The gear case of a small power harrow, seen from above. Datum: top face, middle of the rotor row; x along the row, y toward the motor.

- Rotors at x ±19 and ±57. Upper bearings 19 x 6, lower faces 8 down, each loaded by up to 480 N sideways.
- Gears: 40 over the tips, hubs from 8.2 down, one per rotor and a drive gear at (3, 34.5).
- Gearmotor above the drive gear: 32 in diameter, pilot 16, face 3 down, four M3 threads on a 26 circle, at 45° to x.
- Motor tube over it: 48 outside, three M3 screws on a 40.4 circle, one of them toward +x.
- Sole plate with gasket closes it 23.1 down: M3 screws at y -32.5 (x 0, ±38, ±76) and y 32.5 (x ±38, ±76); 3 mm dowels at x ±101.
- Holds grease, runs in wet soil. 60 a year.

Four bearing seats at exact gear centres, in one piece, for 60 a year: I mill it from 6061-T6 and powder coat the outside.

All pockets but the motor's seat open downward, so one clamping cuts chamber, seats and joint face. Round the bearings and the motor the top is 8 mm thick. Each seat is 6 deep with a 0.5 relief for the shaft's end, which leaves 1.5 closed above it. Beside that spine the pocket goes deeper and leaves a 2 mm roof.

Walls are 2.5 at their thinnest. Round each screw and dowel of the sole plate stands a 10 mm boss, which keeps these threads out of the grease. Inside corners of 4.2 let an 8 mm cutter pass.

The outline is 212 long with scalloped sides, and swells to 48 round the drive gear to match the motor tube. The motor sinks 3 mm into the top for centring; its countersunk screws come from inside, before the gears.

The part in FreeCAD (millimetres):

```python
"""Tiller housing."""

import math
import FreeCAD as App
import Part
from FreeCAD import Vector

CLEAR = {2: 2.2, 3: 3.4, 4: 4.5, 5: 5.5, 6: 6.6}  # clearance holes by thread
SUNK_HEAD = 6.72  # ISO 10642 M3
LEAD_IN = 0.4  # chamfer at seats and shaft ends
TIGHT = 0.02  # off the seat of a pressed bearing, bush or dowel; half as much for a small bearing
MOTOR_SEAT = 3
STOUT_BEARING = (6, 19, 6)
STOUT_WAY = 15
BOSS_D = 48
BOSS_PCD = 40.4
TILLER_GEARHEAD = 32
TILLER_PCD = 26
TILLER_BOSS = 16
HEAD_L = 212
HEAD_W = 78
HEAD_H = 26
SCALLOPS, SCALLOP_PITCH, SCALLOP_RISE, CUSP = 5, 34, 3, 5.5
SOLE_T = 2.5
HEAD_GASKET_GAP = 0.4
HEAD_WALL, HEAD_ROOF, HEAD_SPINE, HEAD_CORNER, HEAD_BOSS = 2.5, 2, 8, 4.2, 10
ROTOR_MODULE = 1
ROTOR_TEETH = 38
ROTOR_PITCH = ROTOR_MODULE * ROTOR_TEETH
ROTORS_X = [(i - 1.5) * ROTOR_PITCH for i in range(4)]
DRIVE_X = 3  # off the middle, so that the pinion meets one gear only
DRIVE_AT = (DRIVE_X, math.sqrt(ROTOR_PITCH**2 - (ROTORS_X[2] - DRIVE_X) ** 2))
HEAD_SCREWS = [(i * ROTOR_PITCH, y) for i in range(-2, 3) for y in (-32.5, 32.5) if i or y < 0]
HEAD_DOWELS = ((-101, 0), (101, 0))
UP = Vector(0, 0, 1)


def polar(radius, angle):
    return radius * math.cos(math.radians(angle)), radius * math.sin(math.radians(angle))


# A track is a line (point, unit direction) or a circle (centre, radius), the radius
# negative if it runs clockwise. A profile keeps its inside on the left of its tracks.


def heading(at, bend, point):
    """The direction of a track at a point on it."""
    if isinstance(bend, Vector):
        return bend
    return UP.cross(point - at) * (1 / bend)


def nearest(at, bend, point):
    """The point of a track nearest to another point."""
    if isinstance(bend, Vector):
        return at + bend * (point - at).dot(bend)
    way = point - at
    return at + way * (abs(bend) / way.Length)


def beside(at, bend, distance):
    """The track that runs that far to the left."""
    if isinstance(bend, Vector):
        return at + UP.cross(bend) * distance, bend
    return at, bend - distance


def crossing(a, b, turn):
    """Where track a meets track b with a turn to the left (1) or right (-1)."""
    (p, u), (q, v) = a, b
    if isinstance(u, Vector) and isinstance(v, Vector):
        return p + u * ((q - p).cross(v).z / u.cross(v).z)
    if isinstance(u, Vector):
        line, (centre, radius) = a, b
    elif isinstance(v, Vector):
        line, (centre, radius) = b, a
    else:
        way = q - p
        d = way.Length
        line = (p + way * ((d**2 + u**2 - v**2) / (2 * d**2)), UP.cross(way) * (1 / d))
        centre, radius = a
    middle = nearest(line[0], line[1], centre)
    half = math.sqrt(max(0, radius**2 - (middle - centre).Length ** 2))
    points = [middle + line[1] * h for h in (-half, half)]
    return max(points, key=lambda point: turn * heading(p, u, point).cross(heading(q, v, point)).z)


def stretch(at, bend, start, end):
    """The edge along a track between two points."""
    if isinstance(bend, Vector):
        return Part.LineSegment(start, end).toShape()
    a = math.atan2(start.y - at.y, start.x - at.x)
    b = math.atan2(end.y - at.y, end.x - at.x)
    sweep = (b - a) % (2 * math.pi) if bend > 0 else -((a - b) % (2 * math.pi))
    middle = a + sweep / 2
    through = at + Vector(math.cos(middle), math.sin(middle), 0) * abs(bend)
    return Part.Arc(start, through, end).toShape()


def profile(tracks):
    """A face from (point, bend, fillet to the next track); a fillet that turns right is negative."""
    corners = []
    for (p, u, fillet), (q, v, _) in zip(tracks, tracks[1:] + tracks[:1]):
        centre = crossing(beside(p, u, fillet), beside(q, v, fillet), -1 if fillet < 0 else 1)
        corners.append((nearest(p, u, centre), centre, nearest(q, v, centre)))
    edges = []
    for i, (at, bend, fillet) in enumerate(tracks):
        end, centre, after = corners[i]
        edges.append(stretch(at, bend, corners[i - 1][2], end))
        if fillet:
            edges.append(stretch(centre, fillet, end, after))
    return Part.Face(Part.Wire(edges))


def arc_radius(half_chord, rise):
    return (half_chord**2 + rise**2) / (2 * rise)


BOSS_HOLES = [polar(BOSS_PCD / 2, angle) for angle in (0, 120, 240)]


def head_outline():
    last_cusp = SCALLOPS * SCALLOP_PITCH / 2
    scallop = arc_radius(SCALLOP_PITCH / 2, SCALLOP_RISE)
    end = arc_radius(HEAD_W / 2, HEAD_L / 2 - last_cusp)
    middles = [(i - (SCALLOPS - 1) / 2) * SCALLOP_PITCH for i in range(SCALLOPS)]
    y = HEAD_W / 2 + SCALLOP_RISE - scallop
    tracks = [(Vector(x, -y, 0), scallop, -CUSP) for x in middles[:-1]]
    tracks += [
        (Vector(middles[-1], -y, 0), scallop, 0),
        (Vector(HEAD_L / 2 - end, 0, 0), end, 0),
        (Vector(middles[4], y, 0), scallop, -CUSP),
        (Vector(middles[3], y, 0), scallop, -CUSP),
        (Vector(*DRIVE_AT, 0), BOSS_D / 2, -CUSP),  # in place of the middle scallop
        (Vector(middles[1], y, 0), scallop, -CUSP),
        (Vector(middles[0], y, 0), scallop, 0),
        (Vector(end - HEAD_L / 2, 0, 0), end, 0),
    ]
    return profile(tracks)


def head_room(beside_spine=False):
    """The gear chamber, or the deeper part of it that lies beside the bearings' spine."""
    half = HEAD_W / 2 - HEAD_WALL
    end_x = HEAD_DOWELS[1][0] - HEAD_W / 2
    left, right = (Vector(-end_x, 0, 0), HEAD_W / 2), (Vector(end_x, 0, 0), HEAD_W / 2)
    east, west = Vector(1, 0, 0), Vector(-1, 0, 0)
    low, high = (Vector(0, -half, 0), east), (Vector(0, half, 0), west)
    lower = [(Vector(x, y, 0), -HEAD_BOSS / 2) for x, y in HEAD_SCREWS if y < 0]
    upper = [(Vector(x, y, 0), -HEAD_BOSS / 2) for x, y in reversed(HEAD_SCREWS) if y > 0]
    dowels = [(Vector(x, y, 0), -HEAD_BOSS / 2) for x, y in HEAD_DOWELS]
    ring = [upper[3], left, dowels[0], left]
    for boss in lower[:-1]:
        ring += [boss, low]
    ring += [lower[-1], right, dowels[1], right, upper[0], high]
    tracks = [(at, bend, HEAD_CORNER) for at, bend in ring]
    if beside_spine:
        spine = (STOUT_BEARING[1] + 5) / 2
        spine_end = 1.5 * ROTOR_PITCH
        side = ROTOR_PITCH + HEAD_BOSS
        tracks += [
            (Vector(side, 0, 0), Vector(0, -1, 0), HEAD_CORNER),
            (Vector(0, spine, 0), east, 0),
            (Vector(spine_end, 0, 0), -spine, 0),
            (Vector(0, -spine, 0), west, 0),
            (Vector(-spine_end, 0, 0), -spine, 0),
            (Vector(0, spine, 0), east, HEAD_CORNER),
            (Vector(-side, 0, 0), Vector(0, 1, 0), HEAD_CORNER),
            (*high, HEAD_CORNER),
        ]
    else:
        tracks += [
            (*upper[1], HEAD_CORNER),
            (*high, -HEAD_CORNER),
            (Vector(*DRIVE_AT, 0), BOSS_D / 2 - HEAD_WALL, -HEAD_CORNER),
            (*high, HEAD_CORNER),
            (*upper[2], HEAD_CORNER),
            (*high, HEAD_CORNER),
        ]
    return profile(tracks)


TAP_DEEP = 9  # of the M3 threads for the sole plate; their tapping drill runs on through the top
STOUT_SEAT = (STOUT_BEARING[1] - TIGHT / 2, STOUT_BEARING[2])
HOUSING_H = HEAD_H - SOLE_T - HEAD_GASKET_GAP
TILLER_HOLES = [(DRIVE_AT[0] + x, DRIVE_AT[1] + y) for x, y in (polar(TILLER_PCD / 2, 45 + 90 * k) for k in range(4))]
HOUSING_BOSS_HOLES = [(DRIVE_AT[0] + x, DRIVE_AT[1] + y) for x, y in BOSS_HOLES]
SHAFT_RELIEF, HEAD_DOWEL, HEAD_DOWEL_DEEP = 0.5, 3, 8

outline, room, deep = head_outline(), head_room(), head_room(True)
under = Vector(0, 0, -HOUSING_H)
housing = outline.translated(under).extrude(Vector(0, 0, HOUSING_H))
housing = housing.cut(room.translated(under).extrude(Vector(0, 0, HOUSING_H - HEAD_SPINE))).removeSplitter()
housing = housing.cut(deep.translated(under).extrude(Vector(0, 0, HOUSING_H - HEAD_ROOF))).removeSplitter()

holes = []
for x in ROTORS_X:
    at = Vector(x, 0, -HEAD_SPINE)
    r = STOUT_SEAT[0] / 2
    holes.append(Part.makeCone(r + LEAD_IN, r, LEAD_IN, at))
    holes.append(Part.makeCylinder(r, STOUT_SEAT[1], at))
    holes.append(Part.makeCylinder(STOUT_WAY / 2, STOUT_BEARING[2] + SHAFT_RELIEF, at))
holes.append(Part.makeCylinder(TILLER_BOSS / 2, HEAD_SPINE, Vector(*DRIVE_AT, -HEAD_SPINE)))
holes.append(Part.makeCylinder(TILLER_GEARHEAD / 2 + 0.05, MOTOR_SEAT, Vector(*DRIVE_AT, -MOTOR_SEAT)))
for x, y in TILLER_HOLES:
    at = Vector(x, y, -HEAD_SPINE)
    holes.append(Part.makeCylinder(CLEAR[3] / 2, HEAD_SPINE, at))
    holes.append(Part.makeCone(SUNK_HEAD / 2, CLEAR[3] / 2, (SUNK_HEAD - CLEAR[3]) / 2, at))
for x, y in HOUSING_BOSS_HOLES:
    holes.append(Part.makeCylinder(3 / 2, HEAD_SPINE, Vector(x, y, -HEAD_SPINE)))  # M3
for x, y in HEAD_SCREWS:
    at = Vector(x, y, -HOUSING_H)
    holes.append(Part.makeCylinder(2.5 / 2, HOUSING_H, at))
    holes.append(Part.makeCylinder(3 / 2, TAP_DEEP, at))  # M3
for x, y in HEAD_DOWELS:
    holes.append(Part.makeCylinder((HEAD_DOWEL - TIGHT) / 2, HEAD_DOWEL_DEEP, Vector(x, y, -HOUSING_H)))

result = housing.cut(holes).removeSplitter()
Part.show(result)
```
